This plate is the part of a drone's camera mount that hangs on rubber; it carries the camera's stem below and a circuit board above. Datum: plate centre, +y forward.

- Four rubber mounts at (±37, ±25) mm. Each has a 9 mm neck, 2 mm long, between lips 12.5 mm across.
- The stem's flange lies against the underside: 14 mm wide, from y = -36 to -7 mm, with M3 nuts at y = -27 and -13 mm.
- The board is 50 x 40 mm and stands 4 mm above the plate's top face on M2.5 standoffs at (±21, ±16) mm, which clinch into 4.2 mm holes.
- About 0.2 kg hangs on the stem. A knock of 30 N, fore and aft, can strike the camera 79 mm below.
- Low weight matters.
- The maker has no stamping tools.
- 1,000 are needed a year.

The mounts' necks ask for 2 mm of thickness, and nothing here needs a third dimension, so it is a flat laser-cut sheet of 5052 aluminium.

A 56 x 46 mm deck lies under the board. Lobes 17 mm wide reach out to the mounts, so that each 12.5 mm lip bears on metal all round. Inside corners are rounded by 4 mm where lobes meet deck.

The stem is fixed behind the centre, so a tongue 20 mm wide runs back to y = -33 mm and supports its flange over nearly all its length. Two 3.4 mm holes take the stem's screws.

The knock gives 30 x 79 = 2,370 N mm, or 47 N up and down at mounts 50 mm apart. A window of 28 x 20 mm saves 3 g. At its rear edge, 28 mm from the front mounts, the strips beside it total 28 x 2 mm: 1,316 N mm over 18.7 mm³ is 70 MPa, well below this alloy's yield.

The part in FreeCAD (millimetres):

```python
"""Lower damper plate."""

import FreeCAD as App
import Part
from FreeCAD import Vector

M3_CLEAR = 3.4
CLINCH_HOLE = 4.2
GIMBAL_Y, DAMPER_X, DAMPER_Y = 89, 37, 25                                  # the dampers stand round the mass that hangs on them
PLATE_T = 2
BRACKET_T = 3
LOBE_D = 17
DAMPER_NECK = 9
DAMPERS = [(sx * DAMPER_X, sy * DAMPER_Y) for sx in (1, -1) for sy in (1, -1)]
DAMPER_DECK = (56, 46)
STEM_Y = 50
STEM_W = 14
STEM_SCREWS = (12, 26)
GIMBAL_HOLES = [(sx * 21, sy * 16) for sx in (1, -1) for sy in (1, -1)]


def upright_edges(shape):
    return [e for e in shape.Edges if abs(e.CenterOfMass.z - PLATE_T / 2) < 0.01]


def rounded_plate(width, height, radius, x, y):
    """A plate centred on x, y with rounded corners."""
    box = Part.makeBox(width, height, PLATE_T, Vector(x - width / 2, y - height / 2, 0))
    return box.makeFillet(radius, upright_edges(box))


def slot_plate(x, y, width):
    """A round-ended bar through the origin, from -x, -y to x, y."""
    end, start = Vector(x, y, 0), Vector(-x, -y, 0)
    along = Vector(x, y, 0).normalize() * (width / 2)
    side = Vector(-along.y, along.x, 0)
    wire = Part.Wire([
        Part.Arc(end - side, end + along, end + side).toShape(),
        Part.makeLine(end + side, start + side),
        Part.Arc(start + side, start - along, start - side).toShape(),
        Part.makeLine(start - side, end - side),
    ])
    return Part.Face(wire).extrude(Vector(0, 0, PLATE_T))


def holes(points, diameter):
    return [Part.makeCylinder(diameter / 2, PLATE_T, Vector(x, y, 0)) for x, y in points]


def damper_plate():
    plate = rounded_plate(*DAMPER_DECK, 3, 0, 0)
    plate = plate.multiFuse([slot_plate(x, y, LOBE_D) for x, y in DAMPERS[:2]]).removeSplitter()
    corners = [e for e in upright_edges(plate)
               if abs(e.CenterOfMass.x) < DAMPER_X - 7 and abs(e.CenterOfMass.y) < DAMPER_Y - 1]
    plate = plate.makeFillet(4, corners)
    return plate.cut(holes(DAMPERS, DAMPER_NECK))


def lower_plate():
    tongue = GIMBAL_Y - STEM_Y - 2 * BRACKET_T
    plate = damper_plate().fuse(rounded_plate(STEM_W + 6, tongue, 3, 0, -tongue / 2)).removeSplitter()   # a tongue backs the stem's flange up to its bend
    corners = [e for e in upright_edges(plate)
               if abs(e.CenterOfMass.x) < STEM_W and abs(e.CenterOfMass.y + DAMPER_DECK[1] / 2) < 0.1]
    plate = plate.makeFillet(3, corners)
    plate = plate.cut(rounded_plate(28, 20, 5, 0, 7))
    plate = plate.cut(holes(GIMBAL_HOLES, CLINCH_HOLE))
    return plate.cut(holes([(0, STEM_Y - GIMBAL_Y + y) for y in STEM_SCREWS], M3_CLEAR))


result = lower_plate()
Part.show(result)
```
